- Job: the middle of the top of a small display stand, carrying a teapot or vase inside a dark rosewood frame.
- Datum: centre of the opening, at the frame's top face. The opening is 153 mm (x) by 101 mm (y), and the tops must be flush.
- All four sides have a groove, 3.5 to 7 mm below the top and 4.5 mm deep.
- Corners: the grooves along x are full depth only to x = ±66. There they run out on 16 mm radii centred at (±66, ±39). Beyond x = ±77, wood fills the groove's height outside y = ±50.5.
- Nothing may hang more than 11 mm below the top.
- Loads in the middle: 50 N with less than 0.5 mm of sag, and 200 N without breaking.
- Rooms at 35 to 70% humidity. Timber arrives at 8 to 12% moisture and may gain 5 points.
- Mass: 110 g or less.
- 2,000 a year.

Swelling settles this piece. It is rosewood, to match the frame, and quarter-sawn with the grain along x. Its 100 mm width grows 100 x 0.0011 x 5 = 0.55 mm, and 0.5 mm seams on both sides leave 1.0 mm. A flat-sawn board would need about 1.1 mm. Along the grain it hardly moves, so the end seams are 0.2 mm and the face is 152.6 mm long.

The tongue is 3.4 mm thick, a push fit in the groove, and 4 mm long, so 3.5 mm is engaged at the sides. Its 13 mm corner radii clear the run-outs by 0.6 mm; square corners would hit the wood there.

At 7 mm thick the panel sits flush with its tongue on the groove's lower face. It sags about 0.11 mm under 50 N and weighs about 96 g. The underside is one flat face, so the board is sanded to thickness, then rebated and trimmed from above on a vacuum table. A 0.4 mm chamfer leads the tongue in.

The part in CadQuery (millimetres):

```python
"""Panel. The origin is the middle of its underside, 7 mm below the brief's datum."""

import cadquery as cq

LENGTH = 200
WIDTH = 148
RAIL_W = 23.5
LIP = 3.5
GROOVE_W = 3.5
PLAY = 0.1  # comes off the tongue's thickness
LEAD_IN = 0.4  # chamfer on the tongue's upper edge
SEAM_SIDE, SEAM_END = 0.5, 0.2  # it swells only across its grain
TONGUE_L, TONGUE_R = 4, 13  # the tongue's round corners clear the groove's run-outs
PANEL_L, PANEL_W = LENGTH - 2 * (RAIL_W + SEAM_END), WIDTH - 2 * (RAIL_W + SEAM_SIDE)
PANEL_H, TONGUE_H = LIP + GROOVE_W, GROOVE_W - PLAY

# The tongue is a push fit in the groove
tongue = (
    cq.Workplane("XY")
    .rect(PANEL_L + 2 * TONGUE_L, PANEL_W + 2 * TONGUE_L)
    .extrude(TONGUE_H)
    .edges("|Z")
    .fillet(TONGUE_R)
    .faces(">Z")
    .edges()
    .chamfer(LEAD_IN)
)
panel = tongue.union(
    cq.Workplane("XY").box(PANEL_L, PANEL_W, PANEL_H, centered=(True, True, False))
)

result = panel
```
